Two curved doors close on either side of a fixed post. Each leaves a gap of about 18 mm, through which chips and coolant could fly. Something on the door must narrow it.

- The door is 1,100 mm high. A steel box tube, 20 mm deep, runs down inside its leading edge and offers a side to mount on, flat over 10 mm between its rounded corners. The tube's front lies 3 mm behind the door's outer face.
- The post is 45 mm wide, with its front level with the door's face.
- Leave at least 5 mm to the post, since the doors hang on a welded frame and are shut by hand.
- It will be knocked by hands and by blanks of 3 kg.
- Two doors a cabinet, 40 cabinets a year: 80 pieces.

An angle section suits this: one leg to mount by, one to cover the gap. 20 x 12 mm is not a usual stock size, so it starts as 6063-T6 angle of 20 x 20 x 3 mm. One leg is sawn down to 12 mm, and the piece is sawn to the door's 1,100 mm and painted. No tool is needed for 80 a year.

The 20 mm leg lies along the tube's side and bears on its 10 mm flat, a long strip for adhesive. No screws have to enter the tube. The other leg reaches 12 mm toward the post, level with the door's face, and cuts the gap from 18 to about 6 mm.

Both legs are 3 mm thick, so the short free leg stands up to knocks. But sharp edges could cut the hands that knock it, so the free leg's long edges and both sawn ends are broken by 0.5 mm before painting. So is the inner edge of the 20 mm leg, which stands 3 mm out from the tube's side and is within reach when the door is open. The section is the same from end to end and both ends are broken alike, so turned end for end it fits the other door.

The model, in CadQuery:

```python
"""Edge strip."""

import cadquery as cq

SILL_Z = 715
HEAD_Z = 1823
DOOR_T = 3
EDGE_W = 12
STRIP_BREAK = 0.5  # on the edges that hands can reach
DOOR_TUBE = (40, 20, 3)
DOOR_Z = (SILL_Z + 4, HEAD_Z - 4)

EDGE_SECTION = [(-EDGE_W, 0), (0, 0), (0, DOOR_TUBE[1]), (-DOOR_T, DOOR_TUBE[1]), (-DOOR_T, DOOR_T), (-EDGE_W, DOOR_T)]
DOOR_H = DOOR_Z[1] - DOOR_Z[0]

strip = cq.Workplane("XY").polyline(EDGE_SECTION).close().extrude(DOOR_H / 2, both=True)

# both sawn ends, the free leg's long edges and the mounting leg's inner one
inner = strip.edges(cq.NearestToPointSelector((-DOOR_T, DOOR_TUBE[1], 0)))
result = strip.edges("<Z or >Z or (|Z and <X)").add(inner).chamfer(STRIP_BREAK)
```
